- Presses the two copper jaws of a fuse clip onto the blade of an NH00 fuse.
- Heights are from the underside of the clip's foot; widths are centred on the blade.
- Clip: 26.1 mm wide outside at its foot. The jaws are 12 mm long and upright from 23 to 32 mm high, then flare outward. With the 6 mm blade in, their outer faces are 9.0 mm apart.
- Blade: from 21 to 36 mm high.
- Under the clip's foot the moulded base has a cross channel 2 mm deep and 12.4 mm long in the blade's direction.
- Insulating barriers beside the clip stand 32.4 mm apart.
- Force: 120 N on each jaw with the blade in. Without it, each jaw closes by 1.3 mm.
- The copper runs warm at 72 A for years; fuses are pulled now and then.
- 48 per cabinet, 28,800 a year.

Warm copper slowly loses its spring force, so a steel part outside the current path supplies the 120 N. At 28,800 a year a stamping and forming tool pays.

The spring is a U of 12 × 1.9 mm strip that passes under the clip and leans in to the jaws. Its base has 0.1 mm to spare in the channel, so it does not lift the clip. Outside it is 30.3 mm wide, which leaves 1 mm to each barrier. The arms end 31 mm up, on the upright part of the jaws and below their flare.

The base sees the highest bending: 120 N × 30 mm / 7.2 mm³ = 500 MPa. Soft C45 would take a set, so it is hardened to 44 HRC. Zinc flake protects it without bringing in hydrogen, which could crack hard steel.

The pads stand 8.6 mm apart in this shape. The blade spreads them only 0.2 mm a side, too little for 120 N, so forming must set each arm about 2.5 degrees further in.

The part in CadQuery (millimetres):

```python
"""Jaw spring. Lies under the clip and presses its jaws on the blade"""

import math
import cadquery as cq

BLADE_H = 15
CLIP_GAP = 56.5
LEAF_T = 0.76
CLIP_W = 20
CLIP_L = 12
BLADE_UP = 21
CLIP_T = 2 * LEAF_T  # two leaves, so that the copper bends to no more than 160 MPa
JAW_Y = (CLIP_GAP / 2, CLIP_GAP / 2 + CLIP_L)
JAW_OPEN, JAW_SPRING_T = 5.6, 1.9

t, middle = JAW_SPRING_T, BLADE_UP + BLADE_H / 2
side, pad = CLIP_W / 2 + 2 * CLIP_T + 0.2 + t / 2, JAW_OPEN / 2 + CLIP_T + t / 2
lean = math.atan2(side - pad, middle - 2 - 15)


def lyre(d):
    """A solid lyre whose outline runs at a distance d outside the strip's middle line."""
    rise = d * math.tan(lean / 2)
    half = [
        (side + d, -t / 2 - d),
        (side + d, 15 + rise),
        (pad + d, middle - 2 + rise),
        (pad + d, middle + 2.5),
    ]
    return (
        cq.Workplane("XZ", origin=(0, JAW_Y[1], 0))
        .polyline(half + [(-x, z) for x, z in half[::-1]])
        .close()
        .extrude(CLIP_L)
        # the bends at the bottom and the sides
        .edges("|Y")
        .filter(lambda e: e.Center().z < 20)
        .fillet(2 * t + d)
        # the necks under the pads bend the other way
        .edges("|Y")
        .filter(lambda e: 20 < e.Center().z < middle + 2)
        .fillet(2 * t - d)
    )


spring = lyre(t / 2).cut(lyre(-t / 2))

result = spring
```
